Something has to keep fingers and dust off the camera lens of a small quadcopter between flights. The lens head is a plain cylinder, 9.6 mm across and 3.8 mm long, with a 0.3 mm chamfer at its front. The glass lies behind the front edge and must not be touched by anything hard.

The cap is pushed on and pulled off by hand, many times. It must stay on when the craft is carried in a bag. The craft's hood passes close over the lens, so keep the outside within 11.4 mm. The camera is held only by a light clamp, so the cap should come off easily. We need 20,000 a year.

The cap must hold on a smooth cylinder with no catch, so it has to stretch. I mould it in soft TPE with a 9.2 mm bore. On the 9.6 mm lens it stretches by 4%, enough to grip and easy to pull.

The bore is 3.4 mm deep, so the cap stops on the lens's front edge before its mouth passes the back of the head. The mouth widens over its first 0.6 mm to find the lens.

The outside is 10.8 mm at the mouth and tapers by 1 degree, so the part leaves a plain two-part mould. The front wall is 0.8 mm thick and dished by 0.4 mm inside a narrow rim.

The outside has to leave room for the stretch. On the lens the bore opens by 0.4 mm and the side wall hardly thins, so the outside grows by nearly as much, to about 11.2 mm, 0.2 mm within the limit. A cap of 11.3 mm would keep the limit only off the lens: pushed on, it would grow to about 11.6 mm, 0.2 mm over, and press on the hood. The side wall is just under 0.8 mm thick, much like the front, and thins to 0.45 mm at the edge of the widened mouth.

The model, in build123d:

```python
"""Lens cap."""

import functools
import math
from build123d import *

DRAFT = 1
LENS_D = 9.6
CAP_D, CAP_L, CAP_WALL, CAP_GRIP, CAP_RIM, CAP_DISH = 10.8, 4.6, 0.8, 0.4, 0.8, 0.4  # soft: it stretches 4% on the lens, and grows to about 11.2 outside


def slope(degrees):
    return math.tan(math.radians(degrees))


@functools.cache
def make_lens_cap():
    """Its mouth lies on z = 0."""
    bore, depth, front = (LENS_D - CAP_GRIP) / 2, CAP_L - CAP_DISH - CAP_WALL, CAP_D / 2 - CAP_L * slope(DRAFT)
    with BuildPart() as cap:
        with BuildSketch(Plane.XZ) as profile:
            Polygon((0, depth), (bore, depth), (bore, 0.6), (bore + 0.35, 0), (CAP_D / 2, 0), (front, CAP_L), (front - CAP_RIM, CAP_L),
                    (front - CAP_RIM - 0.2, CAP_L - CAP_DISH), (0, CAP_L - CAP_DISH), align=None)
            fillet(profile.vertices().group_by(Axis.Y)[-1].sort_by(Axis.X)[-1], 0.5)
        revolve()
    return cap.part


result = make_lens_cap()
```
